- First gear of a robot's turret drive, on the motor's shaft.
- Datum: the motor's flange face, measured along the shaft.
- Shaft: 24 mm in diameter, ending at 55 mm, with a 30 mm shoulder at 8 mm, a key 8 × 7 × 40 and an M8 thread in its end.
- Mating wheel: 104 teeth, module 2, 128 mm away, its teeth from 45 to 67 mm.
- Room: a 70 mm bore, 71 mm deep, open toward the wheel.
- Torque 8 N·m continuous, 23 N·m peak, both ways; up to 3,000 rpm, in grease.
- 300 a year.

The centre distance leaves 24 teeth of module 2. At 23 N·m the tooth force is 23/0.024 = 960 N, or about 65 MPa at the root, so wear over many reversals matters more than strength. Hence 16MnCr5, hobbed and case-hardened, with the bore ground.

The teeth run from 44 to 67 mm, which covers the wheel. Behind them a 40 mm hub reaches back to the shaft's shoulder. It is thinner than the 43 mm root circle, so the hob runs out over it, and 4.7 mm of wall remains above the keyway.

The keyway is 3.3 mm deep, which is 27.3 mm across bore and keyway. The top of a 7 mm key in a standard shaft slot 4 mm deep lies 15.0 mm from the axis (12 − 4 + 7), and so would the floor of a keyway 3.0 mm deep, so the key could bind and push the pinion off centre. The further 0.3 mm keeps the key clear.

The bore ends at 56 mm, 1 mm past the shaft. An end screw with a 30 mm washer therefore clamps the pinion against the shoulder and not against the shaft's end. Washer and most of the screw head sit in a 32 mm counterbore under the teeth, which saves length. The keyway's corners lie 15.8 mm from the axis, so the broach passes through the counterbore without touching its wall.

The part in build123d (millimetres):

```python
"""Motor pinion. The motor's flange face is z = 0 and its shaft points to -z, so 44 mm along the shaft is z = -44."""

import math
from typing import NamedTuple
from build123d import *

class Turned(NamedTuple):
    """A round piece along z. Steps are (diameter, from, to); a pair of diameters makes a cone."""
    outside: list
    inside: list = ()
    grooves: list = ()
    recesses: list = ()
    edge: float = 0.4
    thread: tuple = ()
    blends: list = ()  # inside corners (diameter, z) that are rounded


class Servo(NamedTuple):
    """A flange motor. Brake, encoder and shaft are (diameter, length), the key (width, height, length)."""
    frame: float
    diagonal: float
    pilot: float
    circle: float
    screw: int
    flange: float
    length: float
    brake: tuple
    encoder: tuple
    shaft: tuple
    key: tuple
    shoulder: float = 3  # how far the shaft's shoulder stands out from the flange


def polar(radius, angle):
    return radius * math.cos(math.radians(angle)), radius * math.sin(math.radians(angle))


def up(z):
    return Pos(0, 0, z)


Z = Vector(0, 0, 1)
BASE = Location()
MODULE_1 = 2
PINION_1_TEETH = 24
BACKLASH_1 = 0.08
SHAFT_SLOT, KEY_GAP = 4, 0.3  # depth of the shaft's slot for an 8 x 7 key, and the room above the key
PINION_1 = Turned([(MODULE_1 * (PINION_1_TEETH + 2), -67, -44), (40, -44, -8)], [(32, -67, -56), (24, -56, -8)])  # the keyway's broach passes through the counterbore
SPUR_BACKLASH = 0.05
MOTORS = {"Motor 1": Servo(130, 165, 110, 145, 8, 12, 150, (118, 45), (80, 28), (24, 55), (8, 7, 40), 8),
          "Motor 2": Servo(180, 230, 114.3, 200, 12, 18, 130, (130, 50), (80, 28), (32, 55), (10, 8, 36)),
          "Motor 3": Servo(120, 162, 110, 145, 8, 12, 66, (100, 26), (64, 20), (19, 34), (6, 6, 20), 8),
          "Wrist motor": Servo(58, 74, 40, 63, 4, 7, 95, (52, 30), (50, 22), (11, 23), (4, 4, 16))}


def rod(d, z0, z1, at=BASE):
    return at * Solid.make_cylinder(d / 2, z1 - z0, Plane.XY.offset(z0))


def block(x0, x1, y0, y1, z0, z1, at=BASE):
    return at * Solid.make_box(x1 - x0, y1 - y0, z1 - z0, Plane((x0, y0, z0)))


def cut(*solids):
    add(list(solids), mode=Mode.SUBTRACT)


def bore(steps, at=BASE):
    for step in steps:
        cut(rod(*step, at))


def spun(points):
    """The solid that a closed (radius, z) profile sweeps about z."""
    return Solid.revolve(Face(Wire.make_polygon([(r, 0, z) for r, z in points])), 360, Axis.Z)


def flank(steps, edge, way):
    """The (radius, z) line of a row of steps with its square outer corners chamfered; way is 1 outside, -1 in a bore."""
    points = [(d / 2, z) for size, *span in steps for d, z in zip(size if isinstance(size, tuple) else (size, size), span)]
    points = [(points[0][0] - way * 9, points[0][1]), *dict.fromkeys(points), (points[-1][0] - way * 9, points[-1][1])]
    line = []
    for before, here, after in zip(points, points[1:], points[2:]):
        a, b = Vector(here) - Vector(before), Vector(after) - Vector(here)
        size = min(edge, 0.45 * a.length, 0.45 * b.length)
        if here[0] and way * a.normalized().cross(b.normalized()).Z > 0.98:
            line += [tuple(p)[:2] for p in (Vector(here) - a.normalized() * size, Vector(here) + b.normalized() * size)]
        else:
            line.append(here)
    return line


def turn(shape):
    """Revolves a round piece and cuts its grooves."""
    outside = flank(shape.outside, shape.edge, 1)
    add(spun([(0, outside[0][1]), *outside, (0, outside[-1][1])]))
    if shape.inside:
        inside = [p for p in flank(shape.inside, shape.edge, -1) if p[0]]
        cut(spun([(0, inside[0][1]), *inside, (0, inside[-1][1])]))
    for d, z0, z1 in shape.grooves:
        cut(spun([(d / 2, z0), (d, z0), (d, z1), (d / 2, z1)]))
    bore(shape.recesses)


def half_tooth(module, teeth, radius, backlash):
    """Half the angle, in degrees, that a 20 degree involute tooth takes at a radius."""
    pitch = module * teeth / 2
    pressure = math.acos(min(1, pitch * math.cos(math.radians(20)) / radius))
    return math.degrees((math.pi * module / 2 - backlash) / (2 * pitch) + math.tan(math.radians(20)) - math.radians(20) - math.tan(pressure) + pressure)


def spur_flanks(module, teeth, addendum=1.25, dedendum=1.25, backlash=SPUR_BACKLASH):
    """The flanks of a spur gear in turn round it, three points each, with a tooth on +x."""
    pitch = module * teeth / 2
    radii = (max(pitch - dedendum * module, pitch * math.cos(math.radians(20))), pitch, pitch + addendum * module)
    return [[polar(r, 360 * k / teeth + side * half_tooth(module, teeth, r, backlash)) for r in radii[::-side]] for k in range(teeth) for side in (-1, 1)]


def spur_teeth(module, teeth, z0, z1, backlash=SPUR_BACKLASH):
    """Cuts the gaps between the teeth of a spur gear."""
    flanks, root, gaps = spur_flanks(module, teeth, backlash=backlash), module * (teeth / 2 - 1.25), []
    for falling, rising in zip(flanks[1::2], flanks[2::2] + flanks[:1]):
        floor = [Vector(falling[2]), Vector(falling[2]).normalized() * root, Vector(rising[0]).normalized() * root, Vector(rising[0])]
        edges = [Edge.make_three_point_arc(*falling), *(Edge.make_line(a, b) for a, b in zip(floor, floor[1:]) if (b - a).length > 1e-6),
                 Edge.make_three_point_arc(*rising), Edge.make_line(rising[2], falling[0])]
        gaps.append(Solid.extrude(up(z0) * Face(Wire(edges)), Z * (z1 - z0)))
    cut(*gaps)


def keyway_top(d, key):
    return d / 2 - SHAFT_SLOT + key[1] + KEY_GAP


def keyway(d, key, z0, z1):
    cut(block(0, keyway_top(d, key), -key[0] / 2, key[0] / 2, z0, z1))


with BuildPart() as pinion:
    turn(PINION_1)
    spur_teeth(MODULE_1, PINION_1_TEETH, *PINION_1.outside[0][1:], BACKLASH_1)
    keyway(PINION_1.inside[1][0], MOTORS["Motor 1"].key, *PINION_1.inside[1][1:])

result = pinion.part
```
